This housing joins a robot's elbow drive to its rolling forearm, and its weight hangs on a 760 mm arm. Measure from the elbow axis and the centre plane. The elbow reducer (136 mm spigot, twelve M6 on 147 mm) seats 50 mm to the far side; its motor (110 mm pilot, four M8 on 145 mm) seats 32 mm to the near side. The roll axis runs forward, 200 mm up. Its 130 × 16 mm bearing ring has its rear face 274 mm ahead and is clamped by a retainer with twelve M4 on 138 mm. The roll gearhead (56 mm pilot, four M5 on 70 mm) seats 229 mm ahead, 85.5 mm from the roll axis toward the far side and 12 degrees down, and needs 0.2 mm of mesh setting. Cables enter from the far side. Two elbow buffers push with 20 kN at 94 mm radius. 3,000 a year, in welding dust.

Weight at the end of the arm loads the shoulder, so the housing is aluminium A356, sand cast round two cores that form the gear and cable rooms.

A round barrel of 149 mm leaves 9.5 mm of wall round the bearing. The seat is only 13.5 mm deep, so the 16 mm ring stands 2.5 mm proud and the retainer can press on it alone. The seat is bored to H7.

A 12 mm bulkhead carries the gearhead and parts the greased gears from the cables. The gearhead's pilot hole is bored twice, 0.2 mm to each side of centre, and a tapped hole beside it takes a jack screw that pushes the pinion into mesh.

Below the barrel, a web holds the elbow reducer and motor on opposite faces, with a cored duct for the motor leads. Cast lugs carry the buffers, and a pod on the far side gives the cable plugs their own room.

CAD program (CadQuery, mm):

```python
"""Elbow housing."""

import math
import cadquery as cq

ROLL_Z = 200
ROLL = (0, ROLL_Z)
CENTRE = (0, 0)
DRAFT = 1.5
DIE_DRAFT = 2
STOCK = 3
LEAD = 0.5
H7 = 0.02
RAMP, RAMP_ANGLE = 3, 20  # the cone over which an O-ring enters its bore
PITCH = {4: 0.7, 5: 0.8, 6: 1.0, 8: 1.25}
TAP_DRILL = {4: 3.3, 5: 4.2, 6: 5.0, 8: 6.8}
WAYS = {"+X": (1, 0, 0), "-X": (-1, 0, 0), "+Y": (0, 1, 0), "-Y": (0, -1, 0), "+Z": (0, 0, 1), "-Z": (0, 0, -1)}
PLANES = {"X": "YZ", "Y": "XZ", "Z": "XY"}


def spot(side, level, u=0, v=0):
    return {"X": (level, u, v), "Y": (u, level, v), "Z": (u, v, level)}[side[-1]]


def polar(r, angle, at=CENTRE):
    return at[0] + r * math.cos(math.radians(angle)), at[1] + r * math.sin(math.radians(angle))


def ring(d, count, start=0, at=CENTRE):
    return [polar(d / 2, start + k * 360 / count, at) for k in range(count)]


def grid(us, vs):
    return [(u, v) for u in us for v in vs]


def disc(d, at=CENTRE):
    return [(*at, d / 2)]


def oblong(u0, u1, v0, v1, r):
    return [(u0 + r, v0 + r, r), (u1 - r, v0 + r, r), (u1 - r, v1 - r, r), (u0 + r, v1 - r, r)]


def square(size, r, at=CENTRE):
    return oblong(at[0] - size / 2, at[0] + size / 2, at[1] - size / 2, at[1] + size / 2, r)


def inset(rim, by):
    return [(u, v, r - by) for u, v, r in rim]


def arcs(rim):
    """Start, middle and end of the arc that each circle gives to the rim."""
    normals = [math.degrees(math.atan2(b[1] - a[1], b[0] - a[0]) - math.acos((a[2] - b[2]) / math.dist(a[:2], b[:2])))
               for a, b in zip(rim, rim[1:] + rim[:1])]
    out = []
    for (u, v, r), first, last in zip(rim, normals[-1:] + normals, normals):
        sweep = (last - first) % 360 if r > 0 else -((first - last) % 360)
        out.append([polar(r, first + sweep * k / 2, (u, v)) for k in range(3)])
    return out


def outline(rim, axis, level):
    plane = cq.Workplane(PLANES[axis], origin=spot(axis, level))
    if len(rim) == 1:
        u, v, r = rim[0]
        return plane.moveTo(u, v).circle(r)
    (start, middle, end), *others = arcs(rim)
    path = plane.moveTo(*start).threePointArc(middle, end)
    for start, middle, end in others:
        path = path.lineTo(*start).threePointArc(middle, end)
    return path.close()


def slab(rim, side, start, end, draft=DRAFT, edge=0):
    """The rim drawn from start to end, narrowing by the draft, with its far edge rounded."""
    axis = side[-1]
    if draft:
        far = inset(rim, abs(end - start) * math.tan(math.radians(draft)))
        wires = [outline(rim, axis, start).val(), outline(far, axis, end).val()]
        solid = cq.Workplane(obj=cq.Solid.makeLoft(wires, True))
    else:
        # the XZ plane faces -Y
        solid = outline(rim, axis, start).extrude(start - end if axis == "Y" else end - start)
    if edge:
        solid = solid.faces((">" if end > start else "<") + axis).edges().fillet(edge)
    return solid


def parted(rim, axis, low, parting, high, draft=DRAFT, edge=0):
    """A slab drafted both ways from a parting plane."""
    return slab(rim, axis, parting, low, draft, edge).union(slab(rim, axis, parting, high, draft, edge))


def blend(part, solid, radius):
    """Adds the solid to the part, with a fillet where the two meet."""
    old = cq.Compound.makeCompound(part.edges().vals() + solid.edges().vals())

    def is_new(edge):
        return cq.Vertex.makeVertex(*edge.positionAt(0.5).toTuple()).distance(old) > 0.001

    return part.union(solid).edges().filter(is_new).fillet(radius)


def seat(side, level, at=CENTRE):
    """A place on a face: z points to that side, x lies along u."""
    return cq.Location(cq.Plane(spot(side, level, *at), spot(side, 0, 1, 0), WAYS[side]))


def turned(profile, places):
    """Round cutters at the places, from radius and height along the wall."""
    tool = cq.Workplane("XZ").polyline(profile).close().revolve(360, (0, 0), (0, 1)).val()
    return cq.Compound.makeCompound([tool.moved(place) for place in places])


def stepped(d, depth, core, drill):
    """A hole of full size to its depth, then the core drill with its point."""
    r = d / 2
    return [(0, 1), (r, 1), (r, -depth), (core, -depth), (core, -drill), (0, -drill - core * math.tan(math.radians(20)))]


def tap_profile(d, depth, drill=0):
    return stepped(d, depth, TAP_DRILL[d] / 2, drill or depth + 3 * PITCH[d])


def faced(side, level, rim, stock=STOCK + 1):
    return slab(rim, side, level, level + sum(WAYS[side]) * stock, 0)


def bored(side, level, at, d, depth):
    r = d / 2
    return turned([(0, 0), (r + LEAD, 0), (r, -LEAD), (r, -depth), (0, -depth)], [seat(side, level, at)])


def ramped(side, level, at, d):
    """O-ring lead-in."""
    r = d / 2
    wide = r + RAMP * math.tan(math.radians(RAMP_ANGLE))
    return turned([(0, 0), (wide, 0), (r, -RAMP), (0, -RAMP)], [seat(side, level, at)])


def relieved(side, level, at, d, depth):
    r = d / 2
    return turned([(0, 1), (r, 1), (r, -depth), (0, -depth)], [seat(side, level, at)])


def tapped(side, level, spots, d, depth, drill=0):
    return turned(tap_profile(d, depth, drill), [seat(side, level, at) for at in spots])


def reamed(side, level, spots, d, depth, run_out=2):
    return turned(stepped(d, depth, d / 2 - 0.1, depth + run_out), [seat(side, level, at) for at in spots])


SMALL_SPIGOT, SMALL_DEPTH, SMALL_FLANGE, SMALL_CASE_CIRCLE = 136, 22, 159, 147  # RV-42N size
CASE_SCREWS = 12
MAIN_MOTOR_PILOT, MAIN_MOTOR_CIRCLE = 110, 145
ROLL_MOTOR_CIRCLE = 70
MOTOR_WALL = 26
HOLDER_D = 116
HOLDER_Z = 10


def motor_holes(circle, at=CENTRE):
    return ring(circle, 4, 45, at)


def clip_screw(at, bore, turn):
    """Where the screw of a P-clip stands, whose loop lies over at."""
    return polar(bore / 2 + 9, turn, at)


BUFFER_D, BUFFER_LENGTH, BUFFER_STUD = 20, 32, 6
STUD_LENGTH = 8
LUG_LENGTH, BUFFER_GAP = 30, 3


def radial_block(angle, inner, outer, start, end, corner=4):
    """An oblong from one radius to another, which reaches from start to end across the ray at that angle."""
    return [(*polar(v, angle + 90, polar(u, angle)), r) for u, v, r in oblong(inner, outer, *sorted((start, end)), corner)]


def buffer_places(r, angles, face):
    """Each buffer stands square on the drafted face of its lug."""
    level, lean = face + BUFFER_GAP + BUFFER_D / 2, math.tan(math.radians(DRAFT))
    return [cq.Location(cq.Plane(spot("Y", level, *polar(BUFFER_LENGTH, angle + turn, polar(r, angle))),
                                 normal=spot("Y", lean, *polar(1, angle - turn))))
            for angle, turn in zip(angles, (-90, 90))]


def stop_lugs(r, angles, face, root=8):
    half = BUFFER_D / 2
    near = BUFFER_LENGTH - (root + BUFFER_GAP + half) * math.tan(math.radians(DRAFT))
    return [slab(radial_block(angle, r - half - 2, r + half + 2, way * near, way * (near + LUG_LENGTH), 3),
                 "Y", face - root, face + BUFFER_GAP + 2 * half + 1, edge=1) for angle, way in zip(angles, (-1, 1))]


ELBOW_CLIP = 15
ZERO_PIN = 6
TURRET_WALL = 11
ELBOW_ZERO = (9, -122)
ELBOW_MOTOR_Y, ELBOW_CASE_Y = -32, 50
HEAD_LUG_R = 94
BARREL_D, BARREL_FRONT, BARREL_REAR, ROLL_SHOULDER = 149, -287.5, -125, -274
ELBOW_WEB = [(0, 0, 106), (88, 70, 12), (-82, 132, -50), (-146, 150, 12), (-272, 160, 12), (-268, 122, 16)]
WEB_Y, SHELF_Z = -35, 82
WEB_ROOM = [(-115, 14, 18), (-163, 150, 12), (-205, 150, 12), (-205, 92, 12)]
POD, POD_Y = [(-222, 174, 56), (-144, 140, 22), (-144, 249, 22), (-222, 215, 56)], 160
POD_SCREWS = [(-258, 149), (-258, 240), (-137, 256), (-134, 190), (-205, 130)]
POD_CLIP, POD_CLIP_TURN = (-163, 159), -134  # the sleeve points at the elbow axis
POD_CLIP_SCREW = clip_screw(POD_CLIP, ELBOW_CLIP, POD_CLIP_TURN)
ROLL_MODULE, ROLL_GEAR_TEETH, ROLL_PINION_TEETH, ROLL_DRIVE_ANGLE = 1.5, 80, 34, -12
ROLL_DRIVE = polar(ROLL_MODULE * (ROLL_GEAR_TEETH + ROLL_PINION_TEETH) / 2, ROLL_DRIVE_ANGLE, ROLL)
ROLL_BEARING = (90, 130, 16)
ROLL_INNER_SEAL = (100, 110, 5)
BULKHEAD_FRONT = -241
BULKHEAD_REAR = -229
GEARHEAD_PILOT = 56
MESH_TRAVEL, JACK_SCREW, POD_FLOOR = 0.2, ((BULKHEAD_FRONT + BULKHEAD_REAR) / 2, ROLL_DRIVE[1]), 120
RETAINER_CIRCLE, RETAINER_SCREWS, TIE_BRIDGE = 138, 12, (-190, 98, 244)
REAR_RIM, REAR_FLANGE = [(*ROLL, BARREL_D / 2), (104, 152, 24), (104, 213, 24)], (1.5, 16)  # the cover's outline; how far its flange stands out all round, and how thick it is
REAR_SCREWS = [*(polar(BARREL_D / 2 - 7, angle, ROLL) for angle in (90, 150, 210, 270)), (102, 230), (102, 135)]
TOP_BARS_X, TOP_BARS_Z = (-236, -168), 282
BRACKET_SCREWS = grid(TOP_BARS_X, (-16, 24))
USER_SOCKET, AIR_BOSS, ELBOW_LEAD_HOLE, LEAD_HOLE_D = (-160, 68), (-216, 94), (-112, 12), 25
USER_FACE = WEB_Y - 2
USER_CIRCLE = 62
USER_WINDOW = 44
USER_SCREWS = ring(USER_CIRCLE, 4, 45, USER_SOCKET)
ELBOW_STOPS = (HEAD_LUG_R, (-138, 126), ELBOW_CASE_Y + STOCK)  # the angles are those of the buffers' noses
ELBOW_GREASE, ROLL_GREASE, ROLL_VENT = [(-30, 12)], [(-258, ROLL_Z)], [(-264, -6)]
ROLL_VENT_Z = ROLL_Z + BARREL_D / 2
FEEDER_HOLES = grid((60, 84), (-18, 30))
ELBOW_PILOT = ("+Y", ELBOW_CASE_Y, CENTRE, SMALL_SPIGOT + H7)
ELBOW_CUTS = [
    faced("+Y", ELBOW_CASE_Y, disc(SMALL_FLANGE + 3)),  # reducer flange
    bored(*ELBOW_PILOT, SMALL_DEPTH + 3),  # reducer pilot
    ramped(*ELBOW_PILOT),
    bored("+Y", ELBOW_MOTOR_Y + MOTOR_WALL, CENTRE, HOLDER_D, MOTOR_WALL - HOLDER_Z),  # seal holder seat
    relieved("+Y", ELBOW_MOTOR_Y + HOLDER_Z, CENTRE, MAIN_MOTOR_PILOT, HOLDER_Z + 4),  # motor pilot
    tapped("+Y", ELBOW_CASE_Y, ring(SMALL_CASE_CIRCLE, CASE_SCREWS, 15), 6, 15),  # case screws
    reamed("+Y", 30, [ELBOW_ZERO], ZERO_PIN, 45),  # zero pin
    faced("+Y", POD_Y, inset(POD, -2)),  # pod face
    tapped("+Y", POD_Y, [*POD_SCREWS, POD_CLIP_SCREW], 5, 14),  # pod screws
    faced("-Y", ELBOW_MOTOR_Y, disc(170)),  # motor face
    tapped("-Y", ELBOW_MOTOR_Y, motor_holes(MAIN_MOTOR_CIRCLE), 8, 20),  # motor screws
    faced("-Y", USER_FACE, disc(84, USER_SOCKET)),  # socket face
    tapped("-Y", USER_FACE, USER_SCREWS, 4, 16),  # socket plate screws
    relieved("-Y", WEB_Y - 4, AIR_BOSS, 20, 3),  # blank air port
    relieved("-Y", WEB_Y, ELBOW_LEAD_HOLE, LEAD_HOLE_D, 13),  # motor lead hole
    tapped("-Y", -BARREL_D / 2, ROLL_GREASE, 8, 18),  # roll grease port
    faced("-X", BARREL_FRONT, disc(160, ROLL)),  # front face
    bored("-X", BARREL_FRONT, ROLL, ROLL_BEARING[1] + H7, ROLL_SHOULDER - BARREL_FRONT),  # roll bearing seat
    relieved("-X", ROLL_SHOULDER, ROLL, 125, BULKHEAD_FRONT - ROLL_SHOULDER),  # gear room
    bored("-X", BULKHEAD_FRONT, ROLL, ROLL_INNER_SEAL[1], ROLL_INNER_SEAL[2]),  # inner seal seat
    relieved("-X", BULKHEAD_FRONT + ROLL_INNER_SEAL[2], ROLL, 103, 10),  # shaft hole
    tapped("-X", BARREL_FRONT, ring(RETAINER_CIRCLE, RETAINER_SCREWS, 15, ROLL), 4, 11),  # retainer screws
    faced("+X", BARREL_REAR, oblong(-82, 168, 112, 282, 12), 5),  # rear face
    faced("+X", BULKHEAD_REAR, square(68, 11, ROLL_DRIVE)),  # gearhead face
    bored("+X", BULKHEAD_REAR, polar(MESH_TRAVEL, 0, ROLL_DRIVE), GEARHEAD_PILOT, 13),  # gearhead pilot
    bored("+X", BULKHEAD_REAR, polar(MESH_TRAVEL, 180, ROLL_DRIVE), GEARHEAD_PILOT, 13),  # gearhead pilot, inner end
    tapped("+X", BARREL_REAR, REAR_SCREWS, 5, 13),  # rear cover screws
    faced("+Z", TOP_BARS_Z, oblong(-255, -150, -45, 45, 10)),  # top bars
    tapped("+Z", TOP_BARS_Z, BRACKET_SCREWS, 6, 11),  # bracket screws
]
ELBOW_JIG = [
    tapped("+X", BULKHEAD_REAR, motor_holes(ROLL_MOTOR_CIRCLE, ROLL_DRIVE), 5, 14),  # roll drive screws
    tapped("+Y", POD_FLOOR, [JACK_SCREW], 5, 11),  # jack screw
    tapped("+Z", SHELF_Z, ELBOW_GREASE, 8, 12, 28),  # grease inlet
    tapped("+Z", ROLL_VENT_Z, ROLL_VENT, 8, 18),  # roll grease vent
    tapped("+Z", SHELF_Z, FEEDER_HOLES, 6, 12),  # feeder holes
]
BUFFER_STUDS = turned(tap_profile(BUFFER_STUD, STUD_LENGTH + 3), buffer_places(*ELBOW_STOPS))


def elbow_skin():
    web = parted(ELBOW_WEB, "Y", WEB_Y, 0, ELBOW_CASE_Y + STOCK, DIE_DRAFT, 7)
    barrel = slab(disc(BARREL_D, ROLL), "X", BARREL_FRONT - STOCK, BARREL_REAR + STOCK + 1, 0)
    skin = (
        blend(web, barrel, 10)
        .union(slab(POD, "Y", 0, POD_Y + STOCK, 1.2))
        .union(slab(inset(REAR_RIM, -REAR_FLANGE[0]), "X", BARREL_REAR + STOCK + 1, BARREL_REAR - REAR_FLANGE[1], 0, 1))
    )
    for lug in stop_lugs(*ELBOW_STOPS):
        skin = skin.union(lug)
    skin = (
        skin
        .union(slab(disc(80, USER_SOCKET), "Y", -10, WEB_Y - 4, 3))
        .union(slab(disc(36, AIR_BOSS), "Y", -10, WEB_Y - 4, 3, 2))
    )
    for x in TOP_BARS_X:
        skin = skin.union(parted(oblong(x - 11, x + 11, 250, TOP_BARS_Z + STOCK, 4), "Y", -34, 0, 38, DIE_DRAFT))
    return blend(skin, parted(oblong(-8, 26, -134, -90, 5), "Y", -14, 0, 30, DIE_DRAFT, 2), 6)  # zero pin lug


def elbow_room():
    """The gear room ahead of the bulkhead, the cable room behind it, the pod and the web's duct."""
    behind = BULKHEAD_REAR + 2
    x, y, z = TIE_BRIDGE
    bridge = slab(oblong(y - 16, y + 16, z, z + 30, 4), "X", x - 4, x + 4, 0).cut(
        slab(oblong(y - 9, y + 9, z + 6, z + 20, 3), "X", x - 4, x + 4, 0))
    return (
        slab(disc(122, ROLL), "X", behind, BARREL_REAR + 10, 0)
        .union(slab(disc(134, ROLL), "X", behind + 4, BARREL_REAR - 20, 0))
        .union(slab(square(70, 11, ROLL_DRIVE), "X", behind, BARREL_REAR + 10, 0))
        .union(slab(oblong(behind + 1, -144, 134, 258, 12), "Y", 20, 135, 0))
        .union(slab(inset(POD, 11), "Y", POD_FLOOR, POD_Y - 20, 0))
        .union(slab(oblong(-160, -133.5, 146, 219, 4), "Y", 100, 130, 0))
        .union(slab(inset(POD, 20), "Y", 125, POD_Y + 10, 0))
        .union(slab(WEB_ROOM, "Y", WEB_Y + TURRET_WALL, ELBOW_CASE_Y - 6, 0))
        .union(slab(disc(USER_WINDOW, USER_SOCKET), "Y", 0, WEB_Y - 10, 0))
        .union(slab(disc(98, ROLL), "X", BARREL_FRONT, behind + 5, 0))
        .union(slab(disc(118, ROLL), "X", BARREL_FRONT - 10, BULKHEAD_FRONT - 2, 0))
        .union(slab(disc(60, ROLL_DRIVE), "X", -266, BULKHEAD_FRONT - 0.5, 0))
        .union(slab(disc(48, ROLL_DRIVE), "X", -250, behind + 5, 0))
        .cut(bridge)
        .cut(slab([(*POD_CLIP_SCREW, 9), (POD_CLIP_SCREW[0], 125, 10)], "Y", POD_Y - 22, POD_Y + STOCK + 1, 0))
    )


def gear_chamber():
    """The cored room between a main motor and its reducer."""
    wide = slab(disc(SMALL_SPIGOT - 6), "Y", ELBOW_CASE_Y + 8, ELBOW_MOTOR_Y + MOTOR_WALL, 0)
    return wide.union(slab(disc(MAIN_MOTOR_PILOT - 6), "Y", ELBOW_CASE_Y, ELBOW_MOTOR_Y - 8, 0))


elbow = elbow_skin().cut(elbow_room()).cut(gear_chamber())
for tool in [*ELBOW_CUTS, *ELBOW_JIG, BUFFER_STUDS]:
    elbow = elbow.cut(tool, clean=False)

result = elbow
```
